- Holds the lower ball joint of a deck shock clear of the side frame of a camera buggy.
- Datum: the frame's outer face, with an M4 thread 8 mm deep square to it. The face is flat for at least 8 mm round the hole.
- The ball's centre must stand 27 mm off the face, on the thread's axis. The ball piece is 10 mm wide with a 4 mm bore and end faces of 5.6 mm diameter.
- The housing round the ball is 14 mm in diameter and 5 mm thick. It swings parallel to the frame and must stay free.
- The shock pushes parallel to the frame: 81 N at rest, about 250 N with the deck right down.
- Outdoors, on wet grass.
- 40 a year.

The ball's near face lies 27 - 5 = 22 mm from the frame, so that is the length. The load acts across the axis, and bending decides the shape: 250 N x 27 mm = 6.8 N m at the frame, but only 1.3 N m at the ball's face.

I therefore make it a cone, 13 mm at the foot and 8 at the nose, with a 4.2 bore for an M4 screw. Bending stress stays between 27 and 34 MPa along it, so little metal is idle, and 6061-T6 carries that easily. It does not carry the screw's clamp: keeping the foot shut on the frame at 6.8 N m takes 3.8 kN, and on the 10.8 mm2 where the ball's face meets the nose that is 350 MPa, against a yield of 276. The ball would sink in and the screw slacken. So the part is of 7075-T6, which yields at about 500 MPa. An M4 screw of class 8.8 gets 3 N m, for about 4 kN: that is 370 MPa on the nose, and the 1.3 N m adds some 110 at the edge of the ball's face, still below the yield. The wide foot also gives the screw a better lever against tipping, and it still fits the flat. The 8 mm nose covers the ball's 5.6 mm face and leaves the housing free.

The part is round throughout, so it is turned and drilled from bar, parted off and faced. The first 2 mm stay cylindrical, so the foot's edge is square rather than acute; it is drawn sharp, and is broken by 0.2 mm on the lathe. It is anodised against the wet.

The part in FreeCAD (millimetres):

```python
"""Shock foot, of aluminium 7075-T6: the ball's small face presses hard on the nose."""

import FreeCAD as App
import Part
from FreeCAD import Vector

FRAME_X = 86
FRAME_T = 8
BALL_W = 10
SHOCK_OFFSET = 18
LIFT_T = 8
LIFT_X = FRAME_X + FRAME_T + 1

d = 13
bore = 4.2
length = LIFT_X + LIFT_T + SHOCK_OFFSET - BALL_W / 2 - FRAME_X - FRAME_T
nose = 8

sleeve = Part.makeCylinder(d / 2, 2)
sleeve = sleeve.fuse(Part.makeCone(d / 2, nose / 2, length - 2, Vector(0, 0, 2)))
sleeve = sleeve.cut(Part.makeCylinder(bore / 2, length))

result = sleeve
Part.show(result)
```
